- Holds a folding antenna under a drone's bottom plate. 200 a year.
- Datum: the antenna's pivot, along y. The plate's flat underside is 8.5 mm above it.
- Two M3 screws come down through the plate at x = 11, y = ±4.2 mm, and reach 4 mm below it.
- The antenna's knuckle is 12 mm round with flats 8 mm apart. It hangs straight down and folds 80° toward −x; the fork must stop it at both ends.
- The pivot is a 4.95 mm sleeve, 16.8 mm long, with a 12 mm washer screwed on each end.
- Friction comes from 10 mm disc springs, 1.4 mm high as fitted, and a 10.45 mm collar 3 mm long. They go in from the +y side after the knuckle and sleeve, and press with 55 N.
- A 20 N knock may come from any side, 130 mm below the pivot.
- Outdoors, with vibration.

Curved stops inside a narrow slot are awkward to mill and easy to print, so this is PA12 from powder. The knuckle swings between two half-round cradles, one upright and one at 80°, which catch it along its side instead of on an edge.

The springs arrive last, so the +y cheek has a 10.5 mm bore that takes springs and collar, while the other cheek has only the sleeve's 5 mm. Both are reamed in line after printing, because a sintered bore is too rough for a pivot. The washers must close on the sleeve: if the block were 16.8 mm wide, just the sleeve's length, a print a few tenths over would be squeezed in its place, and the springs would lose load. So the block is 16.3 mm wide, and a print 0.3 mm over still leaves the washers 0.2 mm. All 0.5 mm comes off the +y face, because the springs pull the other washer against the −y face, and would slacken if that were set back. It leaves 1.7 mm of wall beside the +y insert.

The antenna folds over the −x side, so both heat-set inserts sit on the other, in 4 mm holes 6.5 mm deep. This is the weak spot. A knock toward +x levers 20 × 138 = 2.8 N m about an edge only 4.5 mm from the screws, some 310 N on each insert. Their pull-out is to be tested.

CAD program (build123d, mm):

```python
"""Antenna fork. Origin on the pivot; its flat top is screwed under the bottom plate. The disc springs go in from outside, through the wide bore."""

from math import cos, radians, sin
from build123d import *

INSERT_D = 4
INSERT_HOLE_L = 6.5
KNUCKLE_D = 12
FORK_SLOT_W = 8.1
PIVOT_BORE = 5
PIVOT_SLEEVE_L = 16.8
WASHER_PLAY = 0.5  # the block is this much narrower than the sleeve is long, so that the washers close on the sleeve
PIVOT_COLLAR_SEAT = 10.5
ANTENNA_DROP = 8.5
ANTENNA_FOLD = 80
ANTENNA_SCREWS = [(11, -4.2), (11, 4.2)]
DOWN = (Align.CENTER, Align.CENTER, Align.MAX)


def on_arm(angle, r, t=0, z=0):
    """The point r from the origin at an angle in degrees, t to the left of that line and z up."""
    a = radians(angle)
    return (r * cos(a) - t * sin(a), r * sin(a) + t * cos(a), z)


def polar(r, angles):
    return [on_arm(a, r)[:2] for a in angles]


def raised(points, z):
    return [(x, y, z) for x, y in points]


def antenna_swing():
    """The room in which an antenna's knuckle swings toward -X, between two cradles."""
    r, reach, cheek, play = KNUCKLE_D / 2, 40, FORK_SLOT_W / 2, 0.3
    with BuildPart() as room:
        for a in (ANTENNA_FOLD, 0):
            Cylinder(r, reach, rotation=(0, a, 0), align=DOWN)
        Cylinder(r + 0.4, 2 * r, rotation=(90, 0, 0))
        with Locations((0, play / 2)):
            Box(4 * reach, 2 * cheek + play, 4 * reach, mode=Mode.INTERSECT)
        with BuildSketch(Plane.XZ.offset(cheek)):
            Polygon((0, 0), *polar(reach, (-90 - ANTENNA_FOLD, -90)), align=None)
        extrude(amount=-2 * cheek - play)
    return room.part


swing = antenna_swing()
with BuildPart() as fork:
    # The -Y face lies level with the sleeve's end; the +Y face, on the springs' side, is set back
    with BuildSketch(Plane.XZ.offset(PIVOT_SLEEVE_L / 2)) as cheek:
        Polygon((-9, ANTENNA_DROP), (-7, -7.5), (6, -7.5), (9, -3.5), (15.5, -3.5), (15.5, ANTENNA_DROP), align=None)
        fillet(cheek.vertices().filter_by_position(Axis.Y, -8, 0), 2)
    extrude(amount=WASHER_PLAY - PIVOT_SLEEVE_L)
    add(swing, mode=Mode.SUBTRACT)
    with Locations(Plane((0, PIVOT_SLEEVE_L / 2, 0), z_dir=(0, 1, 0))):
        CounterBoreHole(PIVOT_BORE / 2, PIVOT_COLLAR_SEAT / 2, PIVOT_SLEEVE_L / 2)
    with Locations(*raised(ANTENNA_SCREWS, ANTENNA_DROP)):
        Hole(INSERT_D / 2, INSERT_HOLE_L)

result = fork.part
```
